- Stiff base of a treatment chair's seat cushion; foam and coated cloth go over it. 1,200 a year.
- Datum: seat centre, top of the steel frame.
- It lies on two rails, 40 mm wide, centred 200 to each side, and on cross tubes, 40 mm wide, centred 165 behind, 75 ahead and 185 ahead. All their tops are level.
- Four M6 x 12 screws come up through the rails' 2 mm wall, 160 fore and aft. The cushion must come off for re-covering.
- The finished cushion is 580 wide and runs from 283 behind to 293 ahead. No hard edge may be felt through its sides.
- The cloth is 1 mm thick, and is turned under and fastened to the underside.
- Load: a 150 kg client, 1,500 N.

The frame does most of the work. The widest gap it leaves is 200 mm, between the first two cross tubes. With 1,500 N in the middle of it, the moment is 75 Nm over the 360 mm between the rails. In 12 mm plywood that is 75,000 / 8,640 = 9 MPa, which is low for plywood. It also holds staples and T-nuts, which a thin steel pan would not.

The board is 548 mm wide and 537 long, with 26 mm corners. That leaves 16 to 21 mm for foam and cloth round every edge.

If the cloth were simply turned under, the board would rock on its thickness. So the router takes a step 1 mm deep and 15 mm wide round the underside; the cloth lies flush in it and the middle bears on the frame. Four 7.5 mm holes take M6 T-nuts, put in from above before the foam is glued on.

The model, in FreeCAD:

```python
"""Seat board."""

import FreeCAD as App
import Part
from FreeCAD import Vector

SIDES = (-1, 1)
PLY = 12
SKIN = 1
FRAME_Y = 200
SEAT_SCREW_X = (-160, 160)
WRAP = 15
BOARD_X = (-262, 275)
BOARD_Y = 274
BOARD_R = 26
NUT_HOLE = 7.5
NUTS = [(x, s * FRAME_Y) for x in SEAT_SCREW_X for s in SIDES]


def board_plate(z, thickness, inset=0):
    """A plate with the board's outline, its rounded edge set in by inset."""
    x0, x1 = BOARD_X
    plate = Part.makeBox(
        x1 - x0 - 2 * inset,
        2 * (BOARD_Y - inset),
        thickness,
        Vector(x0 + inset, -BOARD_Y + inset, z),
    )
    corners = [e for e in plate.Edges if abs(e.tangentAt(e.FirstParameter).z) > 0.9]
    return plate.makeFillet(BOARD_R - inset, corners)


bare = board_plate(0, SKIN, WRAP)
nut_holes = [Part.makeCylinder(NUT_HOLE / 2, PLY, Vector(x, y, 0)) for x, y in NUTS]

result = board_plate(SKIN, PLY - SKIN).fuse(bare).cut(nut_holes).removeSplitter()
Part.show(result)
```
